Please design the push key for six of the tape functions on a cassette deck: six per deck, 60,000 a year.

The datum is the tip of the switch's stem, forward positive. The stem is round, 3.5 mm thick, and stands 6 mm out of the switch body. The switch needs 2.6 N, moves 0.25 mm and returns the key itself. In front is a panel with a 2 mm wall and an 11.8 × 6.4 mm opening centred on the stem. The panel's face is 4.35 mm ahead at the centre and slopes, 3 mm in 15 mm of height, the lower edge further forward. Neighbouring keys are 17 mm away.

The key must stand proud along both long edges even when pressed, and must not fall out if the deck is turned on its face. It has to match a silver painted panel.

Fingers press it with a few newtons and the switch does the returning, so the key is a plain cap moulded in ABS and painted.

A 3.6 mm socket, 3 mm deep, goes over the stem, and three pointed ribs in it reach in to 3.44 mm and grip. Their tips crush by 0.03 mm as the key goes on, to flats of about 0.5 mm² in all; at some 90 N/mm², twice the yield stress of ABS, and a friction of 0.2 that takes about 10 N. A plain 3.44 mm bore would go on too hard: 0.06 mm of interference all round gives about 13 N/mm² on 32 mm², which at the same friction takes some 85 N, and all of it lands on the switch. The body, 11.16 × 5.76 mm at its back, tapers by 0.6 degrees for the mould and has about 0.4 mm free a side in the opening. Its face lies 5.85 mm ahead of the stem's tip, so it stands about 0.9 mm proud at the lower edge and 2 mm at the upper; 0.25 mm of travel doesn't sink it.

A skirt round the back, 12.4 × 7 mm, is larger than the opening and keeps the key behind the panel. It stops short of the wall, so it doesn't rub in use.

Pockets beside the socket and a core ahead of it leave walls of 1 to 1.8 mm and a 1.4 mm face, which limits sink marks under the paint. The front edges are rounded to 0.25 mm.

CAD program (CadQuery, mm):

```python
"""Key. z = 0 is its back, 3 mm behind the tip of the stem, and z points forward.

Names in _Y are depths behind the deck's front face, which lies 2.85 mm ahead of that tip.
"""

import cadquery as cq

PANEL_T = 6.35
SKIRT = 0.7
SKIRT_Y = 2.6
LEDGE_OUT = 3
KEY = (11, 5.6)
POST_H = 6
TACT_H = 9.5
STEM_D = 3.5
SOCKET = 3
BORE = 3.6  # clears the stem, which only the ribs grip
BOARD_Y = PANEL_T + POST_H  # front of the board that carries the switch
CAP_Y = BOARD_Y - TACT_H + SOCKET


def block(grow, high):
    """The key's outline, grown all round, as a drafted block."""
    outline = cq.Sketch().rect(KEY[0] + 2 * grow, KEY[1] + 2 * grow).vertices().fillet(0.4)
    return cq.Workplane("XY").placeSketch(outline).extrude(high, taper=0.6)


length = CAP_Y + LEDGE_OUT
cap = block(0.08, length).union(block(SKIRT, CAP_Y - SKIRT_Y))
cap = cap.faces(">Z").edges().fillet(0.25)

# socket and coring
ribs = (  # their points reach 0.03 into the stem and crush
    cq.Workplane("XY")
    .polarArray(STEM_D / 2 - 0.03 + 0.2, 90, 360, 3)
    .polygon(4, 0.4)
    .extrude(SOCKET)
)
socket = cq.Workplane("XY").circle(BORE / 2).extrude(SOCKET).cut(ribs)
core = cq.Workplane(obj=cq.Solid.makeCone(1.35, 1.25, length - 1.4))
a, b = KEY[0] / 2 - 1.1, KEY[1] / 2 - 1.1
pockets = (
    cq.Workplane("XY")
    .rarray(a + 2.8, 1, 2, 1)
    .rect(a - 2.8, 2 * b)
    .extrude(length - 1.4, taper=0.5)
)

result = cap.cut(socket).cut(core).cut(pockets)
```
